The rear wall of a subwoofer cabinet also holds its socket plate. Datum: the middle of the wall, x to the right as seen from behind, y up.

It stands between sides 939 apart and between top and bottom 440 apart. Pins 6 across reach 18 into its edges, 9 in from the outer face: at y = ±150 from the sides, at x = ±260 from top and bottom. Inside, a brace and a rib butt on it with pins 12 proud, at (±130, 0), (±390, 0) and (0, ±150).

The plate, 140 x 100 x 3 with corners of 6, sits flush at (-265, 100). Six screws 3.5 x 15 hold it, at 0 and ±62 across and ±42 up from its middle. Its sockets need 75 x 35 clear. A foam ring 7 wide and 3 thick seals it, squeezed to 2.

Plugs push and pull with 200 N; air inside reaches 6 kPa. 300 a year.

The wall is birch plywood, 939 x 440 and 18 thick, which leaves enough wood under the plate for its screws. Cut from the outside are:

- a seat of 141 x 101, 3 deep, so the plate lies flush with 0.5 of play all round
- a rebate 8 wide and 2 deep for the foam, with 1 to spare for its spread
- an opening of 90 x 50 for the sockets

The plate bears on wood outside the rebate, so a plug rammed home does not crush the foam further. The screw pilots are 2.5 across and 12.5 deep. They end 2.5 short of the inner face and lie outside the foam, so they cannot leak.

Everything at the plate is cut from the outer face, in one set-up on the router. The pin holes are bored in a jig, 13 deep in the face and 19 in the edges.

The part in OpenSCAD (millimetres):

```openscad
// Back. The outer face looks along +z.

$fn = 96;

PLY = 18;  // as gauged for each batch (17.1 to 18.1): this panel and its program follow, the cabinet's outside and its vent's width stay
WIDTH = 975;
HEIGHT = 476;
INNER_W = WIDTH - 2 * PLY;
INNER_H = HEIGHT - 2 * PLY;
VENT_W = 85;
BAFFLE_W = (INNER_W - VENT_W) / 2 - PLY;
BAFFLE_X = (INNER_W - BAFFLE_W) / 2;
PLATE_X = -BAFFLE_X;  // as seen from behind
PLATE_Z = 100;
PLATE_W = 140;
PLATE_H = 100;
PLATE_T = 3;
PLATE_R = 6;
PLATE_PLAY = 0.5;
SEAT_W = PLATE_W + 2 * PLATE_PLAY;
SEAT_H = PLATE_H + 2 * PLATE_PLAY;
SEAT_R = PLATE_R + PLATE_PLAY;
WELL_W = 90;
WELL_H = 50;
WELL_R = 10;
SCREW_L = 15;
SCREW_GRID = [62, 84, 3, 2];  // pitches and counts, across and up
PILOT_D = 2.5;
PILOT_DEPTH = SCREW_L - PLATE_T + 0.5;
REBATE_W = 8;
REBATE_DEPTH = 2;
DOWEL_D = 6;
DOWEL_L = 30;
DOWEL_IN_FACE = 12;
GLUE_ROOM = 1;
FACE_HOLE_DEPTH = DOWEL_IN_FACE + GLUE_ROOM;
EDGE_HOLE_DEPTH = DOWEL_L - DOWEL_IN_FACE + GLUE_ROOM;
ALONG_BACK = [-260, 260];
ALONG_BRACE = [-390, -130, 130, 390];
ALONG_UPRIGHT = [-150, 150];

BACK_FACE = concat([for (x = ALONG_BRACE) [x, 0]], [for (y = ALONG_UPRIGHT) [0, y]]);

eps = 0.01;

module rounded_rect(width, height, radius) {
    offset(r = radius)
        square([width - 2 * radius, height - 2 * radius], center = true);
}

// Drilled down from z = 0
module hole(diameter, depth) {
    translate([0, 0, -depth])
        cylinder(d = diameter, h = depth + eps);
}

// Seat, well, rebate and pilot holes, with the seat's floor at z = 0
module plate_seat() {
    linear_extrude(PLATE_T + eps)
        rounded_rect(SEAT_W, SEAT_H, SEAT_R);

    translate([0, 0, -PLY])
        linear_extrude(PLY + eps)
            rounded_rect(WELL_W, WELL_H, WELL_R);

    translate([0, 0, -REBATE_DEPTH])
        linear_extrude(REBATE_DEPTH + eps)
            rounded_rect(WELL_W + 2 * REBATE_W, WELL_H + 2 * REBATE_W, WELL_R + REBATE_W);

    for (i = [0 : SCREW_GRID[2] - 1], j = [0 : SCREW_GRID[3] - 1])
        translate([
            (i - (SCREW_GRID[2] - 1) / 2) * SCREW_GRID[0],
            (j - (SCREW_GRID[3] - 1) / 2) * SCREW_GRID[1],
            0
        ])
            hole(PILOT_D, PILOT_DEPTH);
}

module dowel_holes() {
    for (p = BACK_FACE)
        translate([p[0], p[1], -PLY / 2])
            rotate([180, 0, 0])
                hole(DOWEL_D, FACE_HOLE_DEPTH);

    for (side = [-1, 1]) {
        for (y = ALONG_UPRIGHT)
            translate([side * INNER_W / 2, y, 0])
                rotate([0, side * 90, 0])
                    hole(DOWEL_D, EDGE_HOLE_DEPTH);

        for (x = ALONG_BACK)
            translate([x, side * INNER_H / 2, 0])
                rotate([-side * 90, 0, 0])
                    hole(DOWEL_D, EDGE_HOLE_DEPTH);
    }
}

module back() {
    difference() {
        cube([INNER_W, INNER_H, PLY], center = true);

        translate([PLATE_X, PLATE_Z, PLY / 2 - PLATE_T])
            plate_seat();

        dowel_holes();
    }
}

back();
```
